The barrel is the middle of a compact air cylinder. A piston slides in it and a cap closes each end. Datum: the rear end face (z = 0) on the axis, y up, sizes in mm.

- 46.5 between the cap faces; outline 50 x 50, corners R5, to match the caps.
- The piston's seal and guide ring run on a 32 H8 bore from z = 4.2 to 41.6. Seated on the piston, outside the bore, the seal measures 32.6.
- Cap spigots: 32.94 across, 2 long, each with an O-ring 32.5 x 1 against the cap.
- Each end: M4 screws reach 11 in at (20, 7), (-7, 20), (-20, -7), (7, -20).
- Dowels 3 m6, 7 in: rear (21, 1.6), front (-21, -1.6).
- M5 bolts pass through on a 32.5 square.
- Switch slots, mouth 5.5, 6.5 wide and deep: right side at y = -5, left at y = 5, underside at x = -5.
- Air at 10 bar; at most 130 g; 3,000 a year.

Bore, slots and bolt passages all run the full length, so I extrude the section in 6063-T6, saw it, and machine only the bore and ends. Hard anodising and polishing give the seal its running surface.

A solid section would weigh about 189 g. Four hollow corners bring it to about 112 g and let the M5 bolts through. They leave 2.7 mm round the bore, 2 mm at the outside and ribs for the M4 threads, which are 12.5 mm deep.

Each mouth has three steps. A rebate, 35.6 mm across and 0.8 deep, squeezes the 1 mm O-ring by a fifth. A 33 mm pilot takes the spigot. A 15 degree cone then closes the seal from 32.6 to 32 mm; it ends 3.9 mm in, before the running zone starts.

The thinnest wall, 0.8 mm between rebate and slot, sees 1 x 17.8 / 0.8 = 22 MPa at 10 bar.

The model, in CadQuery:

```python
"""Barrel."""

import math
import cadquery as cq

BORE = 32.0
SIDE = 50.0
CORNER_R = 5.0
BODY_L = 74.5
CAP_L = 14.0
BARREL_L = BODY_L - 2 * CAP_L
DRILL_POINT = 118.0
LEAD_IN = 0.3  # chamfer at the mouth of a seat and at the end of what enters it
EDGE_BREAK = 0.2  # at the pilot's edge and the mouths of the blind threads
SLOT_SIDES = (0, 180, 270)
SLOT_OFFSET = 5.0
SLOT_MOUTH = 5.5
SLOT_W = 6.5
SLOT_DEPTH = 6.5
SLOT_LIP = 1.5
SLOT_R = 0.4
MOUNT_PITCH = 32.5
SCREW_OUT, SCREW_ACROSS = 20.0, 7.0
SCREW_D = 4.0
SCREW_TAP_D, SCREW_THREAD_L, SCREW_DRILL_L = 3.3, 12.5, 15.0
DOWEL_D, DOWEL_L, DOWEL_PROUD, DOWEL_PRESS = 3.0, 10.0, 3.0, 0.02
DOWEL_OUT, DOWEL_ACROSS = 21.0, 1.6
DOWEL_DEPTH = DOWEL_L - DOWEL_PROUD
DOWEL_DRILL_D, DOWEL_DRILL_L = 2.8, 8.0
BORE_WALL, OUTER_WALL = 2.7, 2.0  # round the hollow corners
SCREW_RIB_W = 8.0
VOID_R = 1.5
REBATE_D, REBATE_DEPTH = 35.6, 0.8  # three quarters full
PILOT_D, SPIGOT_L = 33.0, 2.0  # H8
BORE_LEAD_ANGLE = 15.0
BORE_LEAD_L = (PILOT_D - BORE) / 2 / math.tan(math.radians(BORE_LEAD_ANGLE))
REAR, FRONT = 1, -1  # the caps face each other, so the front one has the section mirrored


def screw_points():
    out, across = SCREW_OUT, SCREW_ACROSS
    return [(out, across), (-across, out), (-out, -across), (across, -out)]


def point_length(d):
    """Height of the cone that a twist drill leaves."""
    return d / 2 / math.tan(math.radians(DRILL_POINT / 2))


def turned(points):
    """A body of revolution about z, from its half section (radius, z)."""
    return cq.Workplane("XZ").polyline(points).close().revolve(360, (0, 0, 0), (0, 1, 0))


def drilled(d, depth):
    """The room of a blind drilled hole, from z = 0 down."""
    return turned([(0, 0), (0, -depth - point_length(d)), (d / 2, -depth), (d / 2, 0)])


def tapped(thread, thread_l, drill, drill_l, mouth=EDGE_BREAK):
    """The room of a blind tapped hole with its countersink, from z = 0 down."""
    return turned([(0, 0), (0, -drill_l - point_length(drill)), (drill / 2, -drill_l), (drill / 2, -thread_l),
                   (thread / 2, -thread_l), (thread / 2, -mouth), (thread / 2 + mouth, 0)])


def upright_edges(body, reach):
    """The edges along z that lie nearer than reach to one of the middle planes."""
    return body.edges("|Z").filter(lambda e: min(abs(e.Center().x), abs(e.Center().y)) < reach)


def cap_extrusion(length):
    """The solid extrusion: a rounded square with three sensor slots."""
    face, step = SIDE / 2, (SLOT_W - SLOT_MOUTH) / 2
    flank = [(face + 1, SLOT_MOUTH / 2), (face - SLOT_LIP, SLOT_MOUTH / 2), (face - SLOT_LIP - step, SLOT_W / 2),
             (face - SLOT_DEPTH, SLOT_W / 2)]
    points = [(x, y - SLOT_OFFSET) for x, y in flank] + [(x, -y - SLOT_OFFSET) for x, y in reversed(flank)]
    slot = cq.Workplane().polyline(points).close().extrude(length)
    body = cq.Workplane().rect(SIDE, SIDE).extrude(length).edges("|Z").fillet(CORNER_R)
    for angle in SLOT_SIDES:
        body = body.cut(slot.rotate((0, 0, 0), (0, 0, 1), angle))
    return upright_edges(body, SLOT_OFFSET + SLOT_W).fillet(SLOT_R)


def barrel_extrusion(length):
    """The hollow extrusion: the caps' outline, the bore, and four hollow corners that the through bolts pass."""
    inside = SIDE - 2 * OUTER_WALL
    voids = cq.Workplane().rect(inside, inside).extrude(length).edges("|Z").fillet(CORNER_R - OUTER_WALL)
    voids = voids.cut(cq.Workplane().circle(BORE / 2 + BORE_WALL).extrude(length))
    for angle in range(0, 360, 90):
        high = SCREW_ACROSS + SCREW_RIB_W / 2
        low = -(SLOT_OFFSET + SLOT_W / 2 + OUTER_WALL) if angle in SLOT_SIDES else high - SCREW_RIB_W
        rib = cq.Workplane().moveTo(SIDE / 2, (low + high) / 2).rect(SIDE, high - low).extrude(length)
        voids = voids.cut(rib.rotate((0, 0, 0), (0, 0, 1), angle))
    voids = upright_edges(voids, MOUNT_PITCH / 2).fillet(VOID_R)
    bore = cq.Workplane().circle(BORE / 2).extrude(length)
    return cap_extrusion(length).cut(bore).cut(voids)


pilot, cone_end, reamed = PILOT_D / 2, SPIGOT_L + BORE_LEAD_L, (DOWEL_D - DOWEL_PRESS) / 2
mouth = turned([(0, 0), (0, -cone_end), (BORE / 2, -cone_end), (pilot, -SPIGOT_L), (pilot, -REBATE_DEPTH - EDGE_BREAK),
                (pilot + EDGE_BREAK, -REBATE_DEPTH), (REBATE_D / 2, -REBATE_DEPTH), (REBATE_D / 2, 0)])
dowel_seat = turned([(0, 0), (0, -DOWEL_DEPTH), (reamed, -DOWEL_DEPTH), (reamed, -LEAD_IN), (reamed + LEAD_IN, 0)])
dowel_drilling = drilled(DOWEL_DRILL_D, DOWEL_DRILL_L)
screw_hole = tapped(SCREW_D, SCREW_THREAD_L, SCREW_TAP_D, SCREW_DRILL_L)

barrel = barrel_extrusion(BARREL_L)
for z, flip, hand in ((0, 180, REAR), (BARREL_L, 0, FRONT)):
    dowel = (hand * DOWEL_OUT, hand * DOWEL_ACROSS)
    cuts = [(mouth, (0, 0))] + [(screw_hole, point) for point in screw_points()]
    cuts += [(dowel_drilling, dowel), (dowel_seat, dowel)]
    for tool, (x, y) in cuts:
        barrel = barrel.cut(tool.rotate((0, 0, 0), (1, 0, 0), flip).translate((x, y, z)))

result = barrel
```
